A laboratory dispenser has two flap doors in its front. This panel fills the opening to their left and carries their rods.

Datum: x left from the doors' centre plane, z up from the opening's centre, y back from the shell's front face.

- Shell: 2 mm sheet; the opening ends at x 157, z ±65.5, corners R20. Weld studs M4 x 8, with bases 5.5 across and 0.8 high, at x 104 and 148, z ±72.
- Doors end at x 82.5, with a 0.5 mm washer beside them.
- Four 4 mm rods end at x 89.5: y 7.5 and 16.5, at z 44.5 and -49.5.
- Push button, M25 thread, at x 119.5, z -23.5; pressed with 5 N.
- USB socket at x 119.5, z 40.5: nose 15.6 x 7.6, reaching 9.5 ahead of its flange; two M3 x 6 screws 30 apart through the 2 mm flange.
- Flush front, wiped with ethanol.
- 200 a year.

The panel must look flush, yet hold rods 16.5 mm behind the front. I mill it from 6061 plate in one piece and powder-coat it. The rod holes, the button's hole and the M3 threads are plugged for the coating: powder lies 0.06 to 0.1 mm thick on each side, and the rods have only 0.1 mm of play in all.

A 2 mm step fills the opening with a 1 mm seam. Behind it a 3 mm flange overlaps the shell and takes the studs; 7 mm recesses, 1 mm deep, clear their weld bases.

Along the door side stands a rib 10 mm wide, reaching back to y 21. Its 4.1 mm holes are blind, 6.6 mm deep, so they stop the rods at this end with 0.5 mm to spare, and no clips are needed here. The rib's face at x 83.4 leaves 0.4 mm beside the washer.

The USB socket needs its flange 10 mm back, so a local pad thickens the panel there. Its two M3 threads are 5.5 mm deep and stay blind. The pad runs into the rib with R6.5 corners that a cutter can leave. The button gets a plain 25.2 mm hole.

The part in OpenSCAD (millimetres):

```openscad
// Left inset. Here x runs to the right, so the part lies at negative x,
// and z = 0 is 113.5 below the opening's centre; y is as in the brief.

$fn = 96;

WIDTH = 471;
WALL = 2;
SEAM = 1;
OPENING_W = 314;
OPENING_H = 131;
OPENING_R = 20;
OPENING_Z = 113.5;
DOOR_W = 165;
KEY_X = 119.5;
KEY_LOW = 90;
KEY_HIGH = 154;
INSET_T = 5;
USB_PAD = 10;
USB_MOUTH = [16, 8];
USB_PITCH = 30;
INSET_X = DOOR_W / 2 + 0.9;
STUDS = [for (x = [104, 148], z = [-72, 72]) [x, OPENING_Z + z]];
DOOR_Y = 7.5;
UPPER_Z = 158;
LOWER_Z = 64;
ANCHOR = 9;
ROD_D = 4;
ROD_L = 179;
GRIP = 4;
THREAD_PITCH = 0.5;  // M3 coarse
eps = 0.01;

module rounded_rectangle(w, h, r) {
    offset(r = r) square([w - 2 * r, h - 2 * r], center = true);
}

// Extrudes an XZ profile from y0 to y1.
module slab(y0, y1) {
    translate([0, y1, 0]) rotate([90, 0, 0]) linear_extrude(y1 - y0) children();
}

module block(xs, ys, zs) {
    translate([xs[0], ys[0], zs[0]]) cube([xs[1] - xs[0], ys[1] - ys[0], zs[1] - zs[0]]);
}

module rod(d, start, end) {
    translate([0, 0, start]) cylinder(d = d, h = end - start);
}

// A blind thread with its core hole, down from z = 0.
module tapped(d, depth) {
    rod(d, -depth, eps);
    rod(d - THREAD_PITCH, -depth - 2 * THREAD_PITCH, 0);
}

// A counterbored hole with its step at z = 0; the wide bore clears a stud's weld base.
module sunk(hole, head, grip = GRIP, depth = 10) {
    rod(hole, -grip, eps);
    rod(head, 0, depth);
}

module inset() {
    heights = [OPENING_Z - 78, OPENING_Z + 78];
    rod_depth = ROD_L / 2 - INSET_X + 0.5;
    difference() {
        union() {
            slab(0, WALL + eps) intersection() {
                translate([0, OPENING_Z])
                    rounded_rectangle(OPENING_W - 2 * SEAM, OPENING_H - 2 * SEAM, OPENING_R - SEAM);
                translate([-INSET_X - WIDTH, OPENING_Z - WIDTH / 2]) square(WIDTH);
            }
            block([-OPENING_W / 2 - 3, -INSET_X], [WALL, INSET_T], heights);  // flange
            block([-INSET_X - 10, -INSET_X], [WALL, 21], heights);  // carries the door rods
        }
        for (z = [UPPER_Z, LOWER_Z], y = [0, ANCHOR])
            translate([-INSET_X, DOOR_Y + y, z]) rotate([0, 90, 0])
                rod(ROD_D + 0.1, -rod_depth, eps);
        for (p = STUDS)
            translate([-p[0], WALL + 1, p[1]]) rotate([90, 0, 0]) sunk(4.8, 7);
        slab(-eps, INSET_T + eps) translate([-KEY_X, KEY_LOW]) circle(12.6);
    }
}

// USB pad, filleted into the rod carrier and ending short of the rod holes.
module pad_profile() {
    fillet_r = 6.5;
    offset(r = -fillet_r) offset(delta = fillet_r) {
        translate([-KEY_X, KEY_HIGH]) rounded_rectangle(2 * (KEY_X - INSET_X - 7), 16, 2);
        translate([-INSET_X - 10, KEY_HIGH - 20]) square([3, 40]);
    }
}

difference() {
    union() {
        inset();
        slab(INSET_T - 1, USB_PAD) pad_profile();
    }
    slab(-eps, USB_PAD + eps) translate([-KEY_X, KEY_HIGH])
        rounded_rectangle(USB_MOUTH[0], USB_MOUTH[1], 1.6);
    for (x = [-USB_PITCH / 2, USB_PITCH / 2])
        translate([-KEY_X + x, USB_PAD, KEY_HIGH]) rotate([-90, 0, 0]) tapped(3, 5.5);
}
```
